A 220 mm wheel of a stair climber is split into two dishes that grip a solid tyre. Design the outer dish, which also serves as the drum of a safety brake. Heights count outward from the joint with the inner dish.

- Bearing: 37 outside, from -1.8 to 8.2, pressed into this dish.
- A bearing cover sits at 7.0, with five M3 screws on a 47 circle.
- Five M3 countersunk screws on a 128 circle join the dishes.
- Tyre bead: 177 bore before stretching. It reaches to 9.8 and should be squeezed by 0.5. The tyre's bore beyond the bead is 186, its side face at 11.8.
- Brake lining: 50 by 8, from 3.7 to 11.7, on a drum of 166. It presses with 3 kN and brakes 64 N m.
- The brake's arm sweeps past at 12.7.
- Wheel load up to 1,660 N; rain and grit.
- 1,600 a year.

The brake decides the shape. The drum is an open recess of 166 diameter whose floor lies at 3.0, so the lining sits wholly inside with 0.7 below it. Between drum and bead seat 7.5 mm of metal remains, to stay round under 3 kN on one short shoe.

The bead seat is 181 in diameter and stretches the tyre on. A 190 flange begins at 9.3, which gives the 0.5 squeeze, and ends at 11.8, clear of the arm.

The web is 3 thick, enough to sink the M3 heads. Toward the middle it rises on a 30 degree cone to a hub 7 high, for a longer bearing seat and for the cover's threads.

I turn it from a slice of 6061-T6 bar. The bearing bore is 37 N7, which is 36.967 to 36.992, and is drawn at 36.99. Held to JS7 about that size it could reach 37.003, and a bearing of 36.989 would then sit 0.014 loose and creep, since its outer ring turns with the wheel. With N7 the smallest bearing in the largest bore has 0.003 of play, and nearly every other pair is pressed. The drum stays bare, because the shoe locks the wheel rather than rubs on it.

CAD program (FreeCAD, mm):

```python
"""Outer dish. Z points outward; the joint with the inner dish lies at Z = 22.7."""

import math

import FreeCAD as App
import Part
from FreeCAD import Vector


def polar(r, angle):
    return (r * math.cos(math.radians(angle)), r * math.sin(math.radians(angle)))


def ring(r, count, first=0):
    return [polar(r, first + 360 * k / count) for k in range(count)]


CLEARANCE = {3: 3.4, 4: 4.5, 5: 5.5, 6: 6.6, 8: 8.5, 12: 12.5}
SUNK_HEAD = 2.24  # ISO 10642 head, in diameters
TIGHT = 0.01  # off a bearing's seat (N7), or onto its journal (k5)
WHEEL_BEARING = (25, 37, 10)
RIM_R = 95
BEAD_R = 90.5
DRUM_R = 83
DISH_SPLIT = 22.7
DISH_OUT = 25.7
BEAD_OUT = 32
RIM_OUT = 34.5
HUB_FACE = 29.7
HUB_FOOT = 45
DISH_SCREWS, COVER_SCREWS = ring(64, 5), ring(23.5, 5, 46)


def section(*corners):
    """Half of a turned piece's section, as (radius, z) corners."""
    points = [Vector(r, 0, z) for r, z in corners]
    return Part.Face(Part.makePolygon(points + points[:1]))


def at_level(points, z):
    return [Vector(x, y, z) for x, y in points]


def drill(shape, places, d, depth):
    return shape.cut([Part.makeCylinder(d / 2, depth, p - Vector(0, 0, depth)) for p in places])


def countersink(shape, places, size, depth):
    """A clearance hole for a countersunk screw."""
    shape = drill(shape, places, CLEARANCE[size], depth)
    head = SUNK_HEAD * size / 2
    return shape.cut([Part.makeCone(0, head, head, p - Vector(0, 0, head)) for p in places])


def make_outer_dish():
    seat = (WHEEL_BEARING[1] - TIGHT) / 2  # bore to 37 N7, 36.967 to 36.992: the outer ring turns with the wheel
    profile = section((seat, DISH_SPLIT), (BEAD_R, DISH_SPLIT), (BEAD_R, BEAD_OUT), (RIM_R, BEAD_OUT), (RIM_R, RIM_OUT - 0.5), (RIM_R - 0.5, RIM_OUT), (DRUM_R, RIM_OUT),
                      (DRUM_R, DISH_OUT), (HUB_FOOT, DISH_OUT), (HUB_FOOT - (HUB_FACE - DISH_OUT) / math.tan(math.radians(30)), HUB_FACE), (seat + 0.4, HUB_FACE), (seat, HUB_FACE - 0.4))
    dish = profile.revolve(Vector(0, 0, 0), Vector(0, 0, 1), 360)
    dish = countersink(dish, at_level(DISH_SCREWS, DISH_OUT), 3, DISH_OUT - DISH_SPLIT)
    return drill(dish, at_level(COVER_SCREWS, HUB_FACE), 3, HUB_FACE - DISH_SPLIT)


result = make_outer_dish()
Part.show(result)
```
